Two small drawers in the front of a white laboratory machine each need a front that continues the cabinet's own shape; that makes 300 a year. Seen from the side, with heights from the bench, the cabinet's face is upright from 75 to 263 mm. There it turns back into a slope of 19.3° to the horizontal. The 263 mm is the height of the sharp corner between the two, which a 16 mm outside radius rounds off; lengths up the slope are measured from that corner. At 75 mm it steps back by 25 mm and goes down to 15 mm.

The opening is 93 mm wide, runs out at the bottom, and ends 15.5 mm up the slope. Gaps should be even. A 42 mm wide bracket is fixed to the back of the upright face, from 95 to 165 mm up. Its middle is 11 mm to the right of the front's middle on one drawer, and 14 mm to the left on the other. Gloved hands pull the drawer, with up to 50 N, and nothing may stick out in front.

The front has to look like a piece of the cabinet, so it is the same kind of thing: 1.52 mm mild steel, laser cut, folded along the same profile and powder coated white. It is 90 mm wide and ends 14 mm up the slope, which leaves 1.5 mm at the sides and the top.

A handle would stick out, so the step becomes the grip. A slot 60 mm wide is cut in its underside, starting 7 mm behind the face, and gloved fingers reach up into it and pull on the edge that is left. The program draws that edge square; the blank is tumbled, or brushed to R0.3, before it is coated, so that the edge does not cut a glove.

The 7 mm are there for the fold. A V8 die needs a leg of about 6 mm in this sheet; with only 5 mm the lip would not fold fully and the corner would bulge. The slot still leaves the fingers 18 mm.

The upright face is a flat sheet, 174 mm high between its bends, held only by the bracket. A 10 mm flange down each side stiffens it and turns the edge inwards. The flanges run from 89 to 241 mm, clear of the bends at both ends. The bracket reaches 35 mm from the middle at most, so it fits between them on either drawer, and one front serves both.

The part in build123d (millimetres):

```python
"""Drawer front."""

import math
from build123d import *

X, Y, Z = Vector(1, 0, 0), Vector(0, 1, 0), Vector(0, 0, 1)
CUT = Mode.SUBTRACT
SKIN = 1.52
BOTTOM, STEP_Z, RECESS = 15, 75, 25
NOSE_Z, NOSE_R, SLOPE = 263, 16, 19.3
DOOR_TOP = 14
DOOR_W = 90


def sin(degrees):
    return math.sin(math.radians(degrees))


def cos(degrees):
    return math.cos(math.radians(degrees))


def tan(degrees):
    return math.tan(math.radians(degrees))


def slope(s, n=0):
    """(y, z) of the point that lies s up the front slope and n above it."""
    return s * cos(SLOPE) - n * sin(SLOPE), NOSE_Z + s * sin(SLOPE) + n * cos(SLOPE)


def chain(points, closed=False):
    """Edges through corners (x, y) or (x, y, radius)."""
    spots = [Vector(p[0], p[1]) for p in points]
    stops = []
    for k, (p, spot) in enumerate(zip(points, spots)):
        if len(p) < 3 or not closed and k in (0, len(points) - 1):
            stops.append([spot])
            continue
        back, on = (spots[k - 1] - spot).normalized(), (spots[(k + 1) % len(spots)] - spot).normalized()
        half = back.get_angle(on) / 2
        stops.append([spot + back * (p[2] / tan(half)), spot + (back + on).normalized() * (p[2] / sin(half) - p[2]), spot + on * (p[2] / tan(half))])
    edges = []
    for here, there in zip(stops, stops[1:] + stops[:closed]):
        if (there[0] - here[-1]).length > 1e-6:
            edges.append(Edge.make_line(here[-1], there[0]))
        if len(there) == 3:
            edges.append(Edge.make_three_point_arc(*there))
    return edges


def outline(points):
    return Face(Wire(chain(points, closed=True)))


def rect(x0, x1, y0, y1, r=0):
    return outline([(x, y, r) if r else (x, y) for x, y in ((x0, y0), (x1, y0), (x1, y1), (x0, y1))])


def bent(points, t):
    """The section of folded sheet. The metal lies left of the corners; a third number is an inside radius other than t."""
    spots = [Vector(p[0], p[1]) for p in points]
    lefts = [Z.cross(b - a).normalized() for a, b in zip(spots, spots[1:])]
    near, far = [], []
    for p, spot, a, b in zip(points, spots, lefts[:1] + lefts, lefts + lefts[-1:]):
        r, turns_left, across = p[2] if len(p) > 2 else t, a.cross(b).Z > 0, spot + (a + b) * (t / (1 + a.dot(b)))
        near.append((spot.X, spot.Y, r + t * turns_left))
        far.append((across.X, across.Y, r + t * (not turns_left)))
    return Face(Wire([*chain(near), Edge.make_line(near[-1][:2], far[-1][:2]), *chain(far[::-1]), Edge.make_line(far[0][:2], near[0][:2])]))


def along_x(section, x0, x1, mode=Mode.ADD):
    """Extrudes a section drawn in (y, z)."""
    extrude(Plane.YZ.offset(x0) * section, amount=abs(x1 - x0), dir=X * (x1 - x0), mode=mode)


def along_z(section, z0, z1, mode=Mode.ADD):
    extrude(Plane.XY.offset(z0) * section, amount=abs(z1 - z0), dir=Z * (z1 - z0), mode=mode)


def flange(start, stop, out, up, reach, t, relief=0):
    """Folds a flange off a web, with its bend reliefs. From start to stop the outer faces meet; out points off the web, up along the flange."""
    start, span, relief = Vector(start), Vector(stop) - Vector(start), relief or t
    plane = Plane(start, x_dir=out, z_dir=out.cross(up))
    extrude(Pos(span.normalized() * -relief) * (plane * rect(-2.5 * t, t, -0.1, t + 0.1)), amount=span.length + 2 * relief, dir=span, mode=CUT)
    extrude(plane * bent([(-2.5 * t, 0), (0, 0), (0, reach)], t), amount=span.length, dir=span)


def ease(folded, t, r):
    """Rounds the four corners of a plain folded strip."""
    fillet(folded.edges().filter_by(GeomType.LINE).filter_by(lambda e: abs(e.length - t) < 0.001 and abs(e.tangent_at(0).X) < 0.001), r)


def front_section(top):
    return [slope(top), (0, NOSE_Z, NOSE_R - SKIN), (0, STEP_Z), (RECESS, STEP_Z), (RECESS, BOTTOM)]


with BuildPart() as door:
    along_x(bent(front_section(DOOR_TOP), SKIN), -DOOR_W / 2, DOOR_W / 2)
    ease(door, SKIN, 2)
    along_z(rect(-30, 30, 7, 2 * RECESS, 5), STEP_Z - 3, STEP_Z + SKIN, CUT)  # gloved fingers pull it from under the step; a V8 die can fold the 7 mm lip
    for s in (-1, 1):
        flange((s * DOOR_W / 2, 0, STEP_Z + 14), (s * DOOR_W / 2, 0, NOSE_Z - 22), X * s, Y, 10, SKIN, 0.8)

result = door.part
```
